A telepresence robot's tilting tablet is driven from a small head, and this is the right half of the head's housing. From the tilt axis and the head's middle plane, with the head's arm taken as level (on the robot it rises 3.5 degrees toward the nose): the metal frame's right face is 11.5 mm out, with M3 threads 15.5 mm above and below the axis. A servo lies from 30 mm behind to 10 mm ahead and reaches 21 mm out; its 20 mm horn passes through on the axis to a rotating disc that starts 25 mm out. The tablet's plate sweeps round at 31 mm from the axis. An 18 mm mast enters from below and behind, 37.5 degrees off upright, toward a point 45 mm behind and 2 mm up. Parallel to it sits a USB socket, 9 x 17 x 26 mm with ears 22 mm across, its mouth 85 mm behind and 19 mm down. The left half meets this one on the middle plane, with a screw 76 mm behind and 10 mm up. Make 200 a year.

The cover carries little load, but its inside is full of detail: screw posts, a socket collar and a slanting way for the mast. For 200 a year I print it in PA12 powder, then fill and lacquer it gloss black.

The width is tight. The outer face is 24 mm from the middle and the wall 2.5 mm thick, which leaves 0.5 mm to the servo inside and 1 mm to the disc outside.

The nose is round about the tilt axis with a radius of 25.5 mm, so the tablet's plate can swing round it, 5.5 mm away when upright. Behind it the housing widens to a round crown for mast and socket.

Two posts, 7.2 mm across, reach the frame and take countersunk screws that end up hidden under the disc. A third post has a blind pilot hole for the screw from the left half. A rebate round the edge takes the other half's lip and keeps dust out.

The model, in CadQuery:

```python
"""Right head cover."""

import math
import cadquery as cq

HEAD_LEAN = 34
MAST_D = 18
HEAD_SLOPE, HEAD_W, HEAD_WALL, HEAD_EDGE = 3.5, 48, 2.5, 7
NOSE_R, CROWN_X, CROWN_R, EAR_X, NECK = 25.5, -56.5, 37, -58.5, (-50, 29.5)
MAST_END = (-45, 0, 2)
MAST_GRIP = 28
HEAD_FRAME_Y = (-11.5, 21)
COVER_SCREW_R, COVER_HOLE, COVER_POST = 15.5, 22, (-76, 10)
USB_MOUTH, USB_SIZE, USB_EARS, USB_WALL = (-19, -41.5), (9, 17, 26), (22, 2, 3), 1.7  # under the crown, behind the mast and along it
TAPPING_PILOT = 2.2
CLEAR = {2.5: 2.9, 3: 3.4, 3.5: 4, 4: 4.5, 5: 5.5, 8: 8.5}


def sin(a):
    return math.sin(math.radians(a))


def cos(a):
    return math.cos(math.radians(a))


def lean(at, angle):
    """A frame at a point, its Z leaning forward by the angle."""
    return cq.Location(at, (0, angle, 0))


MAST_IN_HEAD = lean(MAST_END, HEAD_LEAN + HEAD_SLOPE)
ARM_TAPER = math.degrees(math.acos(NOSE_R / math.hypot(*NECK)) + math.atan2(*NECK))
USB_IN_HEAD = MAST_IN_HEAD * cq.Location((USB_MOUTH[0], 0, USB_MOUTH[1]))
SIDES = (-1, 1)  # right, left


def head_outline():
    """Side view of the head: a round crown, two ears, and an arm that tapers to a round nose."""
    ear, shoulder = (EAR_X, math.sqrt(CROWN_R**2 - (EAR_X - CROWN_X) ** 2)), (NOSE_R * sin(ARM_TAPER), NOSE_R * cos(ARM_TAPER))
    side = (
        cq.Workplane("XZ")
        .moveTo(*ear)
        .threePointArc((CROWN_X - CROWN_R, 0), (ear[0], -ear[1]))
        .lineTo(NECK[0], -NECK[1])
        .lineTo(shoulder[0], -shoulder[1])
        .threePointArc((NOSE_R, 0), shoulder)
        .lineTo(*NECK)
        .close()
        .val()
    )
    corners = [v for v in side.Vertices() if EAR_X - 1 < v.X < NECK[0] + 1]
    return side.fillet2D(9, corners)


OUTLINE = head_outline()


def head_section(inset):
    wire = OUTLINE.offset2D(-inset)[0] if inset else OUTLINE
    return cq.Workplane("XZ").add(wire).toPending()


half = HEAD_W / 2
frame_face = abs(HEAD_FRAME_Y[0])

# The hollow half
room = head_section(HEAD_WALL).extrude(half - HEAD_WALL).faces("<Y").edges().fillet(HEAD_EDGE - HEAD_WALL)
cover = (
    head_section(0)
    .extrude(half)
    .faces("<Y")
    .edges()
    .fillet(HEAD_EDGE)
    .faces(">Y")
    .edges()
    .chamfer(0.4)
    .cut(room)
)

# A collar takes the USB socket by its ears.
(thick, wide, long), (span, ear_t, ear_z) = USB_SIZE, USB_EARS
usb = cq.Plane(USB_IN_HEAD)
collar_depth = span / 2 + 2.5
collar = (
    cq.Workplane(usb)
    .box(thick + 2 * USB_WALL + 0.4, 2 * collar_depth, 2 * (ear_z + ear_t + 3))
    .intersect(head_section(1).extrude(collar_depth))
)
cover = cover.union(collar)

# The left cover's lip laps into a rebate of the right one.
cover = cover.cut(head_section(1.25).extrude(2.3))

# Two screw seats under the disc, and the way for the shaft
seats = [(0, s * COVER_SCREW_R) for s in SIDES]
posts = cq.Workplane("XZ", origin=(0, -frame_face, 0)).pushPoints(seats).circle(3.6).extrude(half - 1 - frame_face)
cover = (
    cover.union(posts)
    .faces("<Y")
    .workplane(origin=(0, -half, 0))
    .pushPoints(seats)
    .cskHole(CLEAR[3], 2 * 3.36, 90)
    .faces("<Y")
    .workplane(origin=(0, -half, 0))
    .hole(COVER_HOLE)
)

# The ways for mast and USB socket
mast = cq.Workplane(cq.Plane(MAST_IN_HEAD)).circle(MAST_D / 2 + 0.35).extrude(-2 * MAST_GRIP)
socket = cq.Workplane(usb).box(thick + 0.4, wide + 0.4, long)
ears = cq.Workplane(usb).workplane(offset=ear_z).box(thick + 0.4, span + 0.6, ear_t + 0.3, centered=(True, True, False))
cover = cover.cut(mast).cut(socket).cut(ears)

post = cq.Workplane("XZ", origin=(COVER_POST[0], 0, COVER_POST[1]))
result = cover.union(post.circle(3.75).extrude(half - 1)).cut(
    cq.Workplane("XZ", origin=(COVER_POST[0], 0, COVER_POST[1])).circle(TAPPING_PILOT / 2).extrude(13)
)
```
